This is the housing of an air gripper and the cylinder for its two pistons. Datum: centre of the rear face, x forward, y across; sizes in mm.

- Mounting: 12 mm clamp for a 12 0/-0.06 shank, 16 deep, behind the rear face; or M5 screws at x 4.5, y ±12.5 and x 36, y 0.
- Air: M5 fitting, thread 6 long, at x -16; 0.5 MPa.
- Pistons: oblong, 21.35 x 11.85, centred on x 19.7, sliding 5.1 outward from the middle. Seal lips stand up to 0.38 outside 21.5 x 12.
- Jaws: 8 thick, with lugs of radius 4, on 4 m6 x 14 pins at x 40.5, y ±13.5, 203 N each. Open tails lie at y ±14.5 and must not drift inward. Shoulders, at x 53.75 when parallel, need a stop 1.7° further shut.
- Spring: 5.5 across, along y at x 47.8.
- Load: 27 N at x 90.
- At most 18 thick and 60 g; 600 a year.

The mass limit rules out steel, so I use 7075-T6. At 600 a year it is milled from bar, with the shank turned in one piece. At the shank's root the stress is 27 x 90 / 167 = 15 MPa.

A 16 mm block leaves 2 mm walls over a 21.5 x 12 mm bore. The bore runs right across, so it can be milled and polished from both sides, then hard anodised against wear.

Each mouth opens by 0.5 mm at 20 degrees to gather the 0.38 mm lips. Where the jaw slot breaks into the bore, its front end is set back 0.8 mm, so the lips pass the slot's edges without catching.

The slots are 8.1 mm wide. A ledge at y 14.4 lies just under each open tail, and a nose at x 53.4 stops the shoulders. The pin holes are 3.98 mm for a press fit and go right through, so the pins can be pressed out.

CAD program (CadQuery, mm):

```python
"""Body. x and y are the brief's; z runs up from the lower face, so the brief's datum lies at z = 8."""

import cadquery as cq
from math import radians, sqrt, tan

BODY_L, BODY_W, BODY_T = 52, 39, 16
MID = BODY_T / 2
CORNER = 5  # front corners, cut off at 45 degrees
NOSE_X, NOSE_W = 53.4, 12.4  # the nose stops the jaws' shoulders; its width at the foot
NOSE_ROOT_R = 3.2  # left by a 6 mm cutter
FRONT_BEVEL, EDGE_CHAMFER, EDGE_BREAK = 3, 1.3, 0.2  # the same on the underside
SHANK_D, SHANK_L = 11.95, 16  # 12 0/-0.06 once anodised, for a 12 mm frame clamp
SHANK_CHAMFER, SHANK_ROOT_R = 1.2, 0.25
M5 = 5
M5_CORE = 4.2
M5_SINK = 5.8
MOUNT_X, MOUNT_SPAN, MOUNT_AHEAD = 4.5, 25, 31.5
MOUNT_HOLES = [(MOUNT_X, MOUNT_SPAN / 2), (MOUNT_X, -MOUNT_SPAN / 2), (MOUNT_X + MOUNT_AHEAD, 0)]
PORT_THREAD_L, PORT_DRILL_L, PORT_SINK = 7, 9.5, 5.2
AIR_D, DRILL_POINT = 2.5, 118  # drilling from the port to the middle of the cylinder
LEAD_IN, LEAD_ANGLE = 0.3, 30  # on the jaw slots' cheeks and the spring's hole
BORE_X, BORE_L, BORE_H = 19.7, 21.5, 12
MOUTH, MOUTH_ANGLE = 0.5, 20  # the seal's lead-in, 1.4 long, for a lip that stands 0.38 over the bore at most
RELIEF = 0.8  # beside the jaw slot the front end is set back, so that the lip passes the slot's edges over 0.2 clear
PIVOT_X, PIVOT_Y = 40.5, 13.5
PIVOTS = [(PIVOT_X, PIVOT_Y), (PIVOT_X, -PIVOT_Y)]
PIN_HOLE_D, PIN_SINK = 3.98, 4.8  # press fit in both cheeks
SLOT_W = 8.1
SLOT_FLOOR_Y = 8.4
LUG_R, NEST_GAP = 4, 0.15  # the jaw's lug, and its gap to the ramp; the pin's chamfer takes that up
TAIL_RISE = 1  # the open tail's inner face lies so far outside the pivot, and so clears the piston's front edge when shut
LEDGE_Y = PIVOT_Y + TAIL_RISE - 0.1  # just under the tail, it keeps the open jaws centred
RAMP_R, LEDGE_R = 16, 2.2  # the floor rises to the ledge in the slotting cutter's arc
BELLY_R = RAMP_R - NEST_GAP  # the jaw's face that lies along the ramp, tangent to the lug
RAMP_Y = SLOT_FLOOR_Y + RAMP_R
RAMP_X = PIVOT_X + sqrt((BELLY_R - LUG_R) ** 2 - (RAMP_Y - PIVOT_Y) ** 2)
LEDGE_X = RAMP_X - sqrt(RAMP_R**2 - (RAMP_Y - LEDGE_Y) ** 2)
SPRING_X, SPRING_HOLE_D = 47.8, 6


def body_block():
    """The block from above, with its cut corners and its nose."""
    nose = NOSE_X - BODY_L
    half = [(0, BODY_W / 2), (BODY_L - CORNER, BODY_W / 2), (BODY_L, BODY_W / 2 - CORNER), (BODY_L, NOSE_W / 2), (NOSE_X, NOSE_W / 2 - nose)]
    nose_roots = cq.selectors.BoxSelector((BODY_L - 0.1, -NOSE_W / 2 - 0.1, 0), (BODY_L + 0.1, NOSE_W / 2 + 0.1, BODY_T))
    return (
        cq.Workplane("XY")
        .polyline([(x, -y) for x, y in half] + half[::-1])
        .close()
        .extrude(BODY_T)
        .edges("|Z")
        .edges(nose_roots)
        .fillet(NOSE_ROOT_R)
    )


def jaw_slot():
    """The left jaw slot from above: ledge, ramp and floor."""
    return (
        cq.Workplane("XY", origin=(0, 0, MID))
        .moveTo(NOSE_X, SLOT_FLOOR_Y)
        .lineTo(RAMP_X, SLOT_FLOOR_Y)
        .tangentArcPoint((LEDGE_X, LEDGE_Y), relative=False)
        .lineTo(BORE_X, LEDGE_Y)
        .lineTo(BORE_X, BODY_W)
        .lineTo(NOSE_X, BODY_W)
        .close()
        .extrude(SLOT_W / 2, both=True)
        .edges(cq.selectors.NearestToPointSelector((LEDGE_X, LEDGE_Y, MID)))
        .fillet(LEDGE_R)
    )


# Chamfers on the four long edges
section = (
    cq.Workplane("YZ", origin=(0, 0, MID))
    .rect(BODY_W, BODY_T)
    .extrude(NOSE_X)
    .edges("|X")
    .chamfer(EDGE_CHAMFER)
)

# Bevels over the front face and nose; broken rear edges
side_view = (
    cq.Workplane("XZ")
    .rect(NOSE_X, BODY_T, centered=False)
    .extrude(BODY_W / 2, both=True)
    .faces(">X")
    .edges("|Y")
    .chamfer(FRONT_BEVEL)
    .faces("<X")
    .edges("|Y")
    .chamfer(EDGE_BREAK)
)
body = body_block().intersect(section).intersect(side_view)

# Shank, in one piece with the block
r = SHANK_D / 2
shank = (
    cq.Workplane("XY", origin=(0, 0, MID))
    .moveTo(-SHANK_L, 0)
    .lineTo(1, 0)
    .lineTo(1, r + 1)
    .lineTo(0, r + 1)
    .lineTo(0, r + SHANK_ROOT_R)
    .tangentArcPoint((-SHANK_ROOT_R, r), relative=False)
    .lineTo(-SHANK_L + SHANK_CHAMFER, r)
    .lineTo(-SHANK_L, r - SHANK_CHAMFER)
    .close()
    .revolve(360, (0, 0, 0), (1, 0, 0))
)
body = body.union(shank)

# Cylinder bore
bore = cq.Workplane("XZ", origin=(BORE_X, 0, MID)).slot2D(BORE_L, BORE_H).extrude(BODY_W / 2, both=True)
body = body.cut(bore)

# Jaw slots, from the bore to the front, with a lead-in on each cheek
lead_in_y = BODY_W / 2 - LEAD_IN / tan(radians(LEAD_ANGLE))
cheek_lead_in = (
    cq.Workplane("YZ", origin=(BORE_X, 0, MID))
    .polyline([
        (BODY_W / 2, -SLOT_W / 2 - LEAD_IN),
        (BODY_W / 2, SLOT_W / 2 + LEAD_IN),
        (lead_in_y, SLOT_W / 2),
        (lead_in_y, -SLOT_W / 2),
    ])
    .close()
    .extrude(BODY_L - BORE_X)
)

# The seal's lead-in at the mouth
mouth = (
    cq.Workplane("XZ", origin=(BORE_X, BODY_W / 2, MID))
    .slot2D(BORE_L + 2 * MOUTH, BORE_H + 2 * MOUTH)
    .extrude(MOUTH / tan(radians(MOUTH_ANGLE)), taper=MOUTH_ANGLE)
)

# The relief down to the ledge, and under it a second lead-in, back to the bore
ledge_plane = cq.Workplane("XZ", origin=(BORE_X + RELIEF, LEDGE_Y, MID))
relief = ledge_plane.slot2D(BORE_L, BORE_H).extrude(LEDGE_Y - BODY_W / 2)
relief_lead_in = (
    cq.Workplane("XZ", origin=(BORE_X + RELIEF, LEDGE_Y, MID))
    .slot2D(BORE_L, BORE_H)
    .extrude(2 * RELIEF / tan(radians(MOUTH_ANGLE)), taper=MOUTH_ANGLE)
)

# Half of the spring's cross hole, its countersink run out through the foot of the ramp
spring_r = SPRING_HOLE_D / 2
spring_hole = (
    cq.Workplane("XY", origin=(SPRING_X, 0, MID))
    .polyline([
        (0, 0),
        (spring_r, 0),
        (spring_r, SLOT_FLOOR_Y - LEAD_IN / tan(radians(LEAD_ANGLE))),
        (spring_r + LEAD_IN, SLOT_FLOOR_Y),
        (spring_r + LEAD_IN, BODY_W / 2),
        (0, BODY_W / 2),
    ])
    .close()
    .revolve(360, (0, 0, 0), (0, 1, 0))
)

for cutter in (jaw_slot(), cheek_lead_in, mouth, relief, relief_lead_in, spring_hole):
    body = body.cut(cutter).cut(cutter.mirror("XZ"))

# Mounting threads and pin holes, right through and countersunk on both faces
for face in (">Z", "<Z"):
    body = (
        body.faces(face)
        .workplane(origin=(0, 0, 0))
        .pushPoints(MOUNT_HOLES)
        .cskHole(M5, M5_SINK, 90, MID)
        .faces(face)
        .workplane(origin=(0, 0, 0))
        .pushPoints(PIVOTS)
        .cskHole(PIN_HOLE_D, PIN_SINK, 90, MID)
    )

# Air port and the drilling to the cylinder
point = (M5_CORE - AIR_D) / 2 / tan(radians(DRILL_POINT / 2))
air_port = (
    cq.Workplane("XY", origin=(-SHANK_L, 0, MID))
    .polyline([
        (0, 0),
        (SHANK_L + BORE_X, 0),
        (SHANK_L + BORE_X, AIR_D / 2),
        (PORT_DRILL_L + point, AIR_D / 2),
        (PORT_DRILL_L, M5_CORE / 2),
        (PORT_THREAD_L, M5_CORE / 2),
        (PORT_THREAD_L, M5 / 2),
        ((PORT_SINK - M5) / 2, M5 / 2),
        (0, PORT_SINK / 2),
    ])
    .close()
    .revolve(360, (0, 0, 0), (1, 0, 0))
)
body = body.cut(air_port)

result = body
```
